- Supports the free front edge of a hinged sheet canopy over an engine, and takes the hand knob that holds it shut.
- Datum: the axis of a 30 mm square steel post below.
- The post's top is 30 mm under the closed canopy's underside.
- The canopy's front edge lies 45 mm behind the post's axis, and the knob's axis 61 mm behind it.
- The knob has an M8 stud that reaches 14 mm below its seat on the 2 mm canopy. It is undone at every service.
- A person may lean on the edge with 500 N.
- Engine vibration, rain.
- 300 a year.

The 30 mm between post and canopy is just the height of a square tube, so the arm is a piece of 30 × 30 × 2 mm S235, laid on the post and welded to it. It needs no packing and gives the canopy a flat seat.

It is 95 mm long: flush with the post in front, and 80 mm behind the post's axis at the other end. The canopy's edge thus rests on 35 mm of tube, with the knob about in the middle of that.

Leaning at the knob bends the arm behind the post by 500 N × 46 mm = 23 N m. With a section modulus of about 1,870 mm³ that is 12 MPa.

A 2 mm wall holds too little thread for a knob in frequent use. An 11 mm hole in the top takes an M8 rivet nut instead, and the hollow tube leaves room for it and the stud. The nut must be of the flush kind: a common one's flange would lift the canopy off its seat.

The model, in CadQuery:

```python
"""Canopy arm. Drawn along z, which runs to the rear, with its top toward +x; the origin is the tube's middle, 32.5 behind the post's axis and 15 above the post's top."""

import cadquery as cq

RIVET_NUT_D = 11
TUBE = 30
BAY_X = 250
KNOB_X = 326
ARM_END = 345


def box_tube(w, h, wall, length):
    """Rectangular hollow section along z, about its middle."""
    bore = cq.Workplane("XY").box(w - 2 * wall, h - 2 * wall, length).edges("|Z").fillet(0.5 * wall)
    return cq.Workplane("XY").box(w, h, length).edges("|Z").fillet(1.5 * wall).cut(bore)


CANOPY_ARM = (TUBE, TUBE, 2, ARM_END - BAY_X)


def make_canopy_arm():
    hole = (
        cq.Workplane("YZ")
        .center(0, KNOB_X - (ARM_END + BAY_X) / 2)
        .circle(RIVET_NUT_D / 2)
        .extrude(TUBE)
    )
    return box_tube(*CANOPY_ARM).cut(hole)


result = make_canopy_arm()
```
